This is the lower arm of a hand cart's steering yoke. It turns directly under the front axle bar on a bolt with a 12 mm shoulder; take that axis and the bar's underside as datum. Ahead, it is fixed to the back of the handle's fork, a flat steel face 230 mm from the axis that spans 40 to 80 mm above the datum. Behind, it moves a tie bar hung beneath it on a 10 mm shoulder, 80 mm from the axis. Two tabs on the axle bar must stop it at 35 degrees each way; their contact points are 38.8 mm behind the axis and 46.7 mm to either side. Someone tugging the handle sideways puts 155 Nm about the axis against a stop. Mud and rain are normal. We build 40,000 carts a year.

The stops settle the width. At 35 degrees the tab's contact point lies 46.7 cos 35 - 38.8 sin 35 = 16 mm from the strip's centre line, so the strip is 32 mm wide.

At the axis it carries the whole 155 Nm through a section weakened by a 12.5 mm hole. With 5 mm of thickness, 800 mm³ remain, and the stress is 194 MPa. S355 leaves a good margin for jerks.

The tail runs flat under the bar and ends round behind the 10.5 mm tie-bar hole. Ahead, one kink 118 mm from the axis lifts the strip to the lower part of the fork, where its end butts on the steel and is welded. The inside bend radius is 7.5 mm, one and a half thicknesses. Both holes have 0.5 mm of play, so powder coat doesn't jam the pivots. A progressive die pierces and kinks it from strip.

CAD program (FreeCAD, mm):

```python
"""Lower strip. It turns about x = 0, y = 0, and the fork lies towards -x.
Heights are from the ground: the axle bar's underside is at z = 144."""

import math

import FreeCAD as App
import Part
from FreeCAD import Vector

YOKE_T = 5
BEND_R = 7.5  # inside radius
PIVOT_HOLE = 10.5
STOUT_HOLE = 12.5
HINGE_Z = 303
BAR_Z = 144
ARM_L = 80
YOKE_W = 32
FORK_X = -230
LOWER_LINE = [(FORK_X + 0.95, 187), (-118, BAR_Z - YOKE_T / 2), (ARM_L + YOKE_W / 2, BAR_Z - YOKE_T / 2)]
LOWER_HOLES = [(0, STOUT_HOLE), (ARM_L, PIVOT_HOLE)]


def edge_at(shape, x, y, z):
    """The edge whose middle is nearest to a point."""
    return min(shape.Edges, key=lambda e: e.CenterOfMass.distanceToPoint(Vector(x, y, z)))


(x0, z0), (x1, z1), (x2, z2) = LOWER_LINE
slope = math.atan2(z0 - z1, x1 - x0)
h = YOKE_T / 2

# Half the thickness, square to the line at its start and along the mitre at the bend
dx, dz = h * math.sin(slope), h * math.cos(slope)
mitre = h * math.tan(slope / 2)
inside = (x1 + mitre, z1 + h)
outside = (x1 - mitre, z1 - h)

# The section of sheet that is bent along a centre line
section = [(x0 + dx, z0 + dz), inside, (x2, z2 + h), (x2, z2 - h), outside, (x0 - dx, z0 - dz)]
points = [Vector(x, -YOKE_W / 2, z) for x, z in section]
result = Part.Face(Part.makePolygon(points + points[:1])).extrude(Vector(0, YOKE_W, 0))
result = result.makeFillet(BEND_R, [edge_at(result, inside[0], 0, inside[1])])
result = result.makeFillet(BEND_R + YOKE_T, [edge_at(result, outside[0], 0, outside[1])])

# Round end
corners = [edge_at(result, x2, y, z2) for y in (-YOKE_W / 2, YOKE_W / 2)]
result = result.makeFillet(YOKE_W / 2 - 0.5, corners)

for x, d in LOWER_HOLES:
    result = result.cut(Part.makeCylinder(d / 2, HINGE_Z, Vector(x, 0, 0)))

Part.show(result)
```
